An operator in wet gloves opens this filler cap at every refill of a drone's spray tank. It should take less than a quarter turn.

Datum: the neck's axis and rim. The neck is 130 mm across. Four lugs, evenly spaced, stand 2.2 mm proud and are 30.2 mm wide, with undersides 9 mm below the rim. Within that width, each has a 10 mm lead-in ramp at one end and a 2.2 mm stop at the other. A strainer hangs in the neck by a 0.6 mm rim, with a soft sealing ring below and another above it. Each ring is 116 x 130 mm and 3 mm thick, squeezed to 2 mm. The upper ring must stay with the cap. A snap-in breather needs a 12 mm hole on the axis.

If the drone tips over with a full tank, the liquid pushes on the cap with about 50 N. Pesticide, fertiliser and sun reach it. There is free space all round, but the tank's roof lies 18 mm below the rim. We need 20,000 a year.

Polypropylene stands up to the chemicals and moulds cheaply, but sun makes plain PP brittle. The cap is therefore one moulding in a UV-stabilised grade, with no metal in it.

Four claws hook under the neck's lugs. With both rings squeezed and the strainer's rim between them, the cap's sealing face sits 4.6 mm above the neck. The claws' upper faces therefore lie 13.6 mm below that face. They overlap the lugs by 1.7 mm, and the tipped tank adds only 13 N to each. The cap closes in 67°.

Claws inside a skirt would normally need moving cores. I leave a window through the top above each one, so the mould forms its upper face with a straight pull. The windows cut about 1.6 mm into the outer edge of the stretched upper ring's seat, but 5 mm of seat is left inside them, so they let no liquid out.

The skirt has a 135.2 mm bore, which clears the lugs by 0.4 mm a side. The claws clear the neck by 0.5 mm a side; with only 0.2 mm, less than mouldings this wide vary, the cap could bind. A shallow ring under the top, 119 mm across, centres the upper seal. It stretches the seal by 3 mm, enough to hold it, and still pulls straight off the core. A ring of 116.5 mm would stretch the seal by only 0.5 mm, less than foam rings vary, so a seal could stay behind on the strainer. Outside, 24 ribs round the skirt and six bars on top give wet gloves a hold.

The model, in build123d:

```python
"""Tank cap. z = 0 is its sealing face, 4.6 mm above the neck's rim when the cap is shut."""

import math
from build123d import *

SHUT_OFF = 3  # the lean of edges along which cavity and core meet
NECK_D = 130
CAP_H = 22
CAP_WALL = 3
BREATHER_D = 12
FOAM_T = 3
FOAM_FIT = 2
STRAINER_T = 0.6
LUG_W = 24
LUG_T = 2.2
LUG_DROP = 9


def sin(degrees):
    return math.sin(math.radians(degrees))


def outline(points, r=0):
    """A polygon with rounded corners; a point's third number is its own radius."""
    if sum(a[0] * b[1] - a[1] * b[0] for a, b in zip(points, points[1:] + points[:1])) < 0:
        points = points[::-1]
    with BuildSketch() as sketch:
        Polygon(*[p[:2] for p in points], align=None)
        for p in points:
            if radius := (p[2] if len(p) > 2 else r):
                fillet(sketch.vertices().sort_by_distance((p[0], p[1], 0))[0], radius)
    return sketch.face()


def mirrored(half):
    """Completes an outline that is symmetric about its x axis."""
    return half + [(p[0], -p[1], *p[2:]) for p in half[::-1] if p[1]]


def oblong(w, h, r=0, x=0, y=0):
    return outline(mirrored([(-w / 2, h / 2), (w / 2, h / 2)]), r).moved(Location((x, y)))


def pad(sketches, z0, z1, draft=0, mode=Mode.ADD, on=Plane.XY):
    """Extrudes sketches from z0 to z1 above a plane; they narrow by the draft on the way."""
    solids = []
    for sketch in sketches if isinstance(sketches, list) else [sketches]:
        solid = Solid.extrude(sketch, (0, 0, abs(z1 - z0)))
        if draft:
            solid = solid.draft(solid.faces() - solid.faces().filter_by(Plane.XY), Plane.XY, draft)
        solids.append((solid if z1 > z0 else solid.mirror(Plane.XY)).moved(on.location * Location((0, 0, z0))))
    if mode != Mode.PRIVATE:
        add(solids, mode=mode)
    return solids[0]


def turned(profile, r=0, mode=Mode.ADD, at=Location()):
    """Revolves a profile of (radius, z) about z."""
    add(Solid.revolve(outline(profile, r).moved(Plane.XZ.location), 360, Axis.Z).moved(at), mode=mode)


CAP_SEAL, CAP_LIFT = (NECK_D - 14, NECK_D, FOAM_T), 2 * FOAM_FIT + STRAINER_T  # one seal over and one under the strainer's rim
CAP_BORE = NECK_D + 2 * LUG_T + 0.8


def cap_windows(z0, z1, lean=SHUT_OFF, r=NECK_D / 2 + 0.5):
    """Four blocks inside the skirt: the claws themselves, or the windows over them. r is their inner radius at z0."""
    with BuildPart() as room:
        pad([oblong(20, LUG_W, 0, NECK_D / 2).rotate(Axis.Z, 90 * k) for k in range(4)], z0, z1, -lean)
        turned([(r, z0), (CAP_BORE / 2 + 0.4, z0), (CAP_BORE / 2 + 0.7, z1), (r - max((z1 - z0) * sin(lean), 0.3), z1)], mode=Mode.INTERSECT)
    return room.part


r, w, claw, spigot = CAP_BORE / 2, CAP_WALL, -CAP_LIFT - LUG_DROP, CAP_SEAL[0] / 2 + 1.5  # the spigot stretches the upper seal by 3 and so holds it
with BuildPart() as cap:
    turned([(BREATHER_D / 2, 0), (spigot - 2, 0), (spigot - 1.8, -1.6), (spigot, -1.6), (spigot, 0), (r, 0), (r + 0.35, w - CAP_H), (r + w + 0.4, w - CAP_H),
            (r + w, w, 2), (BREATHER_D / 2, w)])
    pad([oblong(4, 3, 1.2, r + w + 0.5).rotate(Axis.Z, 15 * k) for k in range(24)], w - CAP_H, 0, 1)  # grip ribs
    pad([oblong(42, 2, 0.8, 40).rotate(Axis.Z, 60 * k) for k in range(6)], w, w + 2.5, 2)
    turned([(14, w), (16, w), (15.9, w + 2.5), (14.1, w + 2.5)])  # round the vent
    add(cap_windows(claw - LUG_T, claw, 1, NECK_D / 2 + 0.8).solids())  # at their upper edges the claws clear the neck by 0.5 and meet the windows
    add(cap_windows(claw, w).solids(), mode=Mode.SUBTRACT)

result = cap.part
```
